Please design the shaft on which a rover's axle rolls against its frame. All distances run from the steering axis toward the body.

At 70 mm is the steering knuckle's face, with a 22 mm recess 5 mm deep and M8 threads at ±22, ±22. Two 32007 bearings, 35 mm bore, occupy 92 to 110 and 239 to 257 mm; a 1 mm shim follows. The rear bearing must slide on, since shims set the preload. At 258 mm sits a lever with a 12 mm bore, four M6 screws and two 6 mm dowels, all on a 24 mm circle, dowels at 0° and 180°, screws at 45° to them. An angle sensor is driven by a 6 mm dowel sunk 17 mm into the shaft's tip at 282 mm.

Worst load is a 1.0 kN m bending couple from the steering stop; the lever passes 50 N m. It works in dust and damp. We need two a year.

Bending decides the material. At 35 mm diameter, 1,007 N m / 4,209 mm³ is 240 MPa, which suits quenched and tempered 42CrMo4, but only with a radius at the shoulder. A sharp corner at 92 mm, just where the bending peaks, would raise this more than 2.7 times, past the steel's 650 MPa yield. So the corner has a 0.8 mm radius, which clears the bearing's 1 mm corner and holds the peak to about 2.4 × 240 = 576 MPa. It is turned on a centre so that both journals run true, and zinc plated against damp. The bearing seats and dowel holes are masked, and only the seats are greased instead, since retaining compound needs dry holes: 8 µm of zinc a side would take 0.016 mm of the 0.02 mm on which the rear ring slides.

A 77 mm flange, 10 mm thick, takes the four M8 screws, and a 22 mm spigot centres it. The neck behind is 47 mm, which leaves about 1 mm beside the screw heads.

The front journal is 35.01 mm for a pressed ring. Behind it the shaft drops to 34 mm, so the front ring, which comes on from the tip, passes freely until it is pressed home. The rear ring slides on its own 34.98 mm seat and can move while shims are chosen.

The end has a 12 mm pilot for the lever. Two dowels carry its 50 N m: about 2.1 kN each, or 74 MPa in shear. The M6 screws only clamp. The sensor's dowel hole is in the pilot's tip, on the roll axis.

All three dowel holes are reamed to 6 H7, and the dowels are set in retaining compound. An m6 dowel measures 6.004 to 6.012 mm, so it has at most 0.012 mm of interference, or 0.008 mm of play, which the compound fills. In a 5.97 mm hole, at least 0.034 mm of interference would make the pilot's 3 mm wall yield and could swell the rear ring's seat.

The model, in FreeCAD:

```python
"""Trunnion."""

import math
import FreeCAD as App
import Part
from FreeCAD import Vector

PITCH = {2: 0.4, 3: 0.5, 4: 0.7, 5: 0.8, 6: 1, 8: 1.25, 12: 1, 22: 1, 25: 1.5}  # ISO metric threads; fine from 12
CLEAR = {3: 3.4, 4: 4.5, 5: 5.5, 6: 6.6, 8: 9}
SLIP = 0.04  # off a spigot's diameter
K5 = 0.01
G6 = 0.02
PIN_SEAT = 6  # H7, reamed; the m6 dowels are set in retaining compound
SHIM = 1  # DIN 988; a stack is chosen at assembly to preload each pair of bearings
TAPER_BORE = 35
TAPER_T = 18
TAPER_JOURNAL = TAPER_BORE + K5
SHOULDER_R = 0.8  # at the root of the front journal, where the bending peaks; the bearing's own corner is 1 mm
KNUCKLE_L = 70
KNUCKLE_SCREW = 22
COUPLING_HUB = 6
DOWEL_L = 24
STUB_DEPTH = DOWEL_L - COUPLING_HUB - 1
TRUNNION_SHOULDER, TRUNNION_END, TRUNNION_TIP, TRUNNION_FLANGE, TRUNNION_PCD, TRUNNION_PILOT = 92, 258, 282, 10, 24, 12
TRUNNION_RELIEF = [(TAPER_JOURNAL / 2, TRUNNION_SHOULDER + TAPER_T), (TAPER_BORE / 2 - 0.5, TRUNNION_SHOULDER + TAPER_T + 3), (TAPER_BORE / 2 - 0.5, TRUNNION_END - SHIM - TAPER_T - 3),
                   ((TAPER_BORE - G6) / 2, TRUNNION_END - SHIM - TAPER_T)]
TRUNNION = [(0, KNUCKLE_L - 4), (11 - SLIP / 2, KNUCKLE_L - 4, 0.5), (11 - SLIP / 2, KNUCKLE_L), (38.5, KNUCKLE_L), (38.5, KNUCKLE_L + TRUNNION_FLANGE, 0.5), (23.5, KNUCKLE_L + TRUNNION_FLANGE),
            (23.5, TRUNNION_SHOULDER), (TAPER_JOURNAL / 2, TRUNNION_SHOULDER), *TRUNNION_RELIEF, ((TAPER_BORE - G6) / 2, TRUNNION_END, 0.5), ((TRUNNION_PILOT - SLIP) / 2, TRUNNION_END),
            ((TRUNNION_PILOT - SLIP) / 2, TRUNNION_TIP, 0.5), (0, TRUNNION_TIP)]
Z = Vector(0, 0, 1)


def sin(angle):
    return math.sin(math.radians(angle))


def cos(angle):
    return math.cos(math.radians(angle))


def ring(pcd, count, z, start=0):
    """The places of a bolt circle."""
    return [Vector(pcd / 2 * cos(start + 360 * k / count), pcd / 2 * sin(start + 360 * k / count), z) for k in range(count)]


def corners(x, y):
    return [(-x, -y), (x, -y), (x, y), (-x, y)]


def chamfered(profile):
    """The corners (radius, z) of a turned profile; a third number chamfers that corner."""
    points = []
    for k, p in enumerate(profile):
        for q in (profile[k - 1], profile[(k + 1) % len(profile)]) if len(p) > 2 else (p,):
            share = p[2] / math.dist(p[:2], q[:2]) if len(p) > 2 else 0
            points.append((p[0] + (q[0] - p[0]) * share, p[1] + (q[1] - p[1]) * share))
    return points


def section(profile):
    points = [Vector(r, 0, z) for r, z in chamfered(profile)]
    return Part.Face(Part.makePolygon(points + points[:1]))


def drill(shape, d, depth, places):
    return shape.cut([Part.makeCylinder(d / 2, depth, place - Z * depth) for place in places])


def tap(shape, m, depth, places):
    """A blind thread, with its core hole three pitches deeper."""
    shape = drill(shape, m, depth, places)
    return drill(shape, round(m - PITCH[m], 1), depth + 3 * PITCH[m], places)


TRUNNION_SCREWS = [Vector(*p, KNUCKLE_L + TRUNNION_FLANGE) for p in corners(KNUCKLE_SCREW, KNUCKLE_SCREW)]

shaft = section(TRUNNION).revolve(Vector(0, 0, 0), Z, 360)
root = [e for e in shaft.Edges if isinstance(e.Curve, Part.Circle)
        and abs(e.Curve.Radius - TAPER_JOURNAL / 2) < 1e-4 and abs(e.Curve.Center.z - TRUNNION_SHOULDER) < 1e-4]
shaft = shaft.makeFillet(SHOULDER_R, root)
shaft = drill(shaft, CLEAR[8], TRUNNION_FLANGE, TRUNNION_SCREWS)
shaft = tap(shaft, 6, 14, ring(TRUNNION_PCD, 4, TRUNNION_END, start=45))
shaft = drill(shaft, PIN_SEAT, 13, ring(TRUNNION_PCD, 2, TRUNNION_END))
shaft = drill(shaft, PIN_SEAT, STUB_DEPTH, [Vector(0, 0, TRUNNION_TIP)])

result = shaft
Part.show(result)
```
